A servo motor's stator has a star of twelve teeth, 4.4 mm wide and ending on a 50.8 mm circle, and this sheet closes the magnetic path round them after the coils are on. The coils in their film wraps end on flats 24.57 mm from the axis, one square to each tooth, and the finished stack is shrunk into an aluminium frame with a 56 mm JS7 bore that reaches about 100 C. The press operator must be able to turn the stack to a known angle; the field alternates at 400 Hz, and each motor takes 150 sheets, 4.5 million a year.

Flux from three neighbouring teeth is 120 degrees apart, so the yoke carries 1/√3 of a tooth's flux and needs 4.4 / 1.73 = 2.54 mm of iron. A twelve-sided opening with its flats 24.6 mm from the axis clears the wrapped coils and leaves 2.57 mm at the corners, midway between teeth.

Each flat has a seat 4.44 mm wide, its floor on a 50.76 mm circle. That gives 0.04 mm of shrink on the tooth tips and 0.04 mm of play at their sides.

The outside is 56.08 mm, held to ±0.04. Interference in the frame is then 0.025 to 0.135 mm. Aluminium outgrows steel by about 0.05 mm when hot, so retaining compound backs up the fit.

The sheet is 0.35 mm M270-35A, with seats and rim stamped in one compound die to keep them concentric. A 1.4 mm wide notch in the rim sets the angle. It lies behind a tooth, whose iron makes up for the cut.

The part in CadQuery (millimetres):

```python
"""Stator ring lamination."""

import math

import cadquery as cq

TEETH = 12
SHEET_T = 0.35
STATOR_D = 56.08
TOOTH_W = 4.4
SLOT_FLOOR = 24.6
STAR_D, STAR_PRESS, TOOTH_PLAY, INDEX_D = 50.8, 0.04, 0.04, 1.4
HALF_PITCH = 180 / TEETH


def stator_ring():
    """The yoke, with a seat for each tooth, and a notch in the rim by which the stack is turned to its angle in the press."""
    seats = (
        cq.Workplane("XY")
        .polarArray(SLOT_FLOOR, 0, 360, TEETH)
        .rect(4, TOOTH_W + TOOTH_PLAY)
        .extrude(SHEET_T)
        .intersect(cq.Workplane("XY").circle((STAR_D - STAR_PRESS) / 2).extrude(SHEET_T))
    )
    corner_r = SLOT_FLOOR / math.cos(math.radians(HALF_PITCH))
    corner_angles = [math.radians(HALF_PITCH * (2 * i + 1)) for i in range(TEETH)]
    bore = (
        cq.Workplane("XY")
        .polyline([(corner_r * math.cos(a), corner_r * math.sin(a)) for a in corner_angles])
        .close()
        .extrude(SHEET_T)
    )
    notch = cq.Workplane("XY").center(STATOR_D / 2, 0).circle(INDEX_D / 2).extrude(SHEET_T)
    return (
        cq.Workplane("XY")
        .circle(STATOR_D / 2)
        .extrude(SHEET_T)
        .cut(bore)
        .cut(seats)
        .cut(notch)
    )


result = stator_ring()
```
